Three of these carry the swinging body of a ball launcher, 11 N in all, on a fixed plate. Taking heights from the plate's underside, the plate's upper face is at 2 mm and the body's flat ABS floor, which rolls over them, at 14 mm. They stand at a radius of 54 mm from the pivot with their axes pointing at it, and must keep within radii of 45 and 62 mm. The plate will have upright ABS forks made to suit. The body swings 12.8° each way, up to 25 times a minute, indoors and without lubrication. That makes 90,000 a year.

Each roller carries only 11 / 3 = 3.7 N, so friction and price decide. Acetal runs dry on ABS, and moulding the axle on saves a pin and its assembly.

Of the 12 mm between plate and floor I use 11 mm for the diameter, which leaves 1 mm below. A large roller on a thin axle turns easily: with 3 mm the drag at the rim is 3/11 of the friction at the axle. The axle is 12 mm long and reaches through both sides of a fork.

The floor moves on a circle, so across a 5 mm wide roller its speed differs by ±2.5 / 54, or 4.6%. A crown that falls 0.15 mm to each edge keeps contact near the middle and cuts that scrub.

Rim and hub are joined by a 2 mm web. That is more than the rim's 1.5 mm, so the track can sink a little over it: where they meet the acetal is 2.4 mm thick, and the extra 0.9 mm at 2% shrinkage gives about 0.02 mm. Beside a crown of 0.15 mm that does no harm. The gate sits on the axle's end, off the track.

CAD program (build123d, mm):

```python
"""Roller. Crowned, with its axle moulded on

Drawn about its own middle, with the axle along Z. In use the axle lies level, its centre 8.5 mm above the plate's underside.
"""

from build123d import *

WALL = 2
ROOT_R = 0.5  # in inside corners
ROLLER_D, ROLLER_W, AXLE_D, AXLE_L = 11, 5, 3, 12

r, half, axle = ROLLER_D / 2, ROLLER_W / 2, AXLE_D / 2
side = [(r, 0.5), (r - 0.15, half), (r - 1.4, half), (r - 1.5, WALL / 2), (axle + 0.1, WALL / 2), (axle, half), (axle, AXLE_L / 2 - 0.4), (axle - 0.4, AXLE_L / 2), (0, AXLE_L / 2)]
with BuildPart() as roller:
    with BuildSketch(Plane.XZ) as section:
        Polygon(*side, *[(x, -z) for x, z in side[::-1]], align=None)
        fillet(section.vertices().filter_by(lambda v: abs(v.Y) == WALL / 2), ROOT_R)
    revolve(axis=Axis.Z)

result = roller.part
```
